A gearbox tube and a motor have to be joined on one axis. Datum is the tube's end face. The tube is 32 mm outside and 30 mm in the bore, and the part must close it 6 mm in, where a loose washer rests on it. Four radial M3 x 6 screws come through the tube 3.3 mm in from the end, at 45 degrees to the motor's screws. The motor is 42 mm across, with four M3 threads on a 34 mm circle and a pilot of 14.96 mm, 2 mm long. Keep tube and motor within 3 mm of each other. A gear of 8.5 mm turns through the middle. The motor weighs about 0.5 kg, with its centre some 40 mm back, and reacts 0.1 N m. Any tool may have one slide. 40,000 a year.

The two screw circles overlap: heads on the 34 mm circle reach under the 32 mm tube. So the motor screws are countersunk and go in first, and four flutes in the spigot make way for them.

Zinc die casting gives flutes, countersinks and pockets in one shot, all along the pull, so the die needs no slide. Four curved pockets from the back keep the thick spigot from being a solid lump. They stop short of the radial screws, which find about 5 mm of thread.

Only the fits and the radial threads are machined. Spigot (29.96 mm), tube seat and 15 mm bore are turned in one chucking, so gearbox and motor share an axis. The bore takes the motor's pilot. The casting is fed through a floor across this bore, and boring removes it. The plate between tube and motor is 2.2 mm thick.

CAD program (CadQuery, mm):

```python
"""Adapter. z runs toward the motor from the spigot's end; the tube's end face, the brief's datum, is at z = 6."""

from math import cos, radians, sin, tan
import cadquery as cq

LEAD_IN = 0.3
PILOT_PLAY = 0.04  # off the diameter of a spigot
M3 = 3
M3_CLEAR = 3.4
SCREW_COUNT, SCREW_START = 4, 45
SOCKET_D = 30
SPIGOT_L = 6
SPIGOT_BORE = 15
RADIAL_INSET = 3.3
SPIGOT_D = SOCKET_D - PILOT_PLAY
MOTOR_D, ADAPTER_T = 42, 2.2
FACE_CIRCLE, FACE_SINK_D = 34, 6.5  # DIN 74 A3: the heads lie under the tube's seat
EJECTOR_D, EJECTOR_R, EJECTOR_START, EJECTOR_DEPTH = 3.4, 18.4, 68, 0.15
FLUTE_R, POCKET_R, POCKET_W, POCKET_SPAN, POCKET_FLOOR = 3.35, 10.7, 2.7, 48, 2
CORE_DRAFT = 2
CAST_FILLET = 0.5


def slope(angle):
    return tan(radians(angle))


def polar(r, angle):
    return r * cos(radians(angle)), r * sin(radians(angle))


def round_about(count, start=0):
    return [start + k * 360 / count for k in range(count)]


def pocket_outline(z, width):
    """The arc-shaped slot of a pocket at height z."""
    inner, outer, end = POCKET_R - width / 2, POCKET_R + width / 2, POCKET_SPAN / 2
    x, y = polar(POCKET_R, end)
    dx, dy = polar(width / 2, end + 90)
    return (
        cq.Workplane("XY", origin=(0, 0, z))
        .moveTo(*polar(outer, -end))
        .threePointArc((outer, 0), polar(outer, end))
        .threePointArc((x + dx, y + dy), polar(inner, end))
        .threePointArc((inner, 0), polar(inner, -end))
        .threePointArc((x + dx, -y - dy), polar(outer, -end))
        .close()
        .val()
    )


def radial_planes(r, z):
    """The seats of the four radial screws, with their normals pointing outward."""
    return [cq.Plane((*polar(r, a), z), (0, 0, 1), (*polar(1, a), 0)) for a in round_about(SCREW_COUNT, SCREW_START)]


r, back = MOTOR_D / 2, SPIGOT_L + ADAPTER_T
spigot, bore, c = SPIGOT_D / 2, SPIGOT_BORE / 2, LEAD_IN
face_screws = [polar(FACE_CIRCLE / 2, a) for a in round_about(SCREW_COUNT)]
ejectors = [polar(EJECTOR_R, a) for a in round_about(SCREW_COUNT, EJECTOR_START)]

adapter = (
    cq.Workplane("XZ")
    .polyline([(bore, 0), (spigot - c, 0), (spigot, c), (spigot, SPIGOT_L),
               (r - LEAD_IN, SPIGOT_L), (r - ADAPTER_T * slope(CORE_DRAFT), SPIGOT_L + LEAD_IN),
               (r, back), (bore, back)])
    .close()
    .revolve(360, (0, 0), (0, 1))
    # Flutes for the face screws
    .copyWorkplane(cq.Workplane("XY"))
    .pushPoints(face_screws)
    .circle(FLUTE_R + SPIGOT_L * slope(CORE_DRAFT))
    .cutBlind(SPIGOT_L, taper=CORE_DRAFT)
    # Face screws, sunk from the tube's seat
    .copyWorkplane(cq.Workplane("YX", origin=(0, 0, SPIGOT_L)))
    .pushPoints(face_screws)
    .cskHole(M3_CLEAR, FACE_SINK_D, 90)
    # Ejector marks
    .copyWorkplane(cq.Workplane("XY", origin=(0, 0, SPIGOT_L)))
    .pushPoints(ejectors)
    .circle(EJECTOR_D / 2)
    .cutBlind(EJECTOR_DEPTH)
)

floor_w = POCKET_W - 2 * (back - POCKET_FLOOR) * slope(CORE_DRAFT + 0.5)
pocket = (
    cq.Workplane(obj=cq.Solid.makeLoft([pocket_outline(POCKET_FLOOR, floor_w), pocket_outline(back, POCKET_W)], True))
    .faces("<Z")
    .edges()
    .fillet(CAST_FILLET)
)
for angle in round_about(SCREW_COUNT):
    adapter = adapter.cut(pocket.rotate((0, 0, 0), (0, 0, 1), angle))

for plane in radial_planes(spigot, SPIGOT_L - RADIAL_INSET):
    adapter = adapter.copyWorkplane(cq.Workplane(plane)).hole(M3, spigot - bore + 1)

result = adapter
```
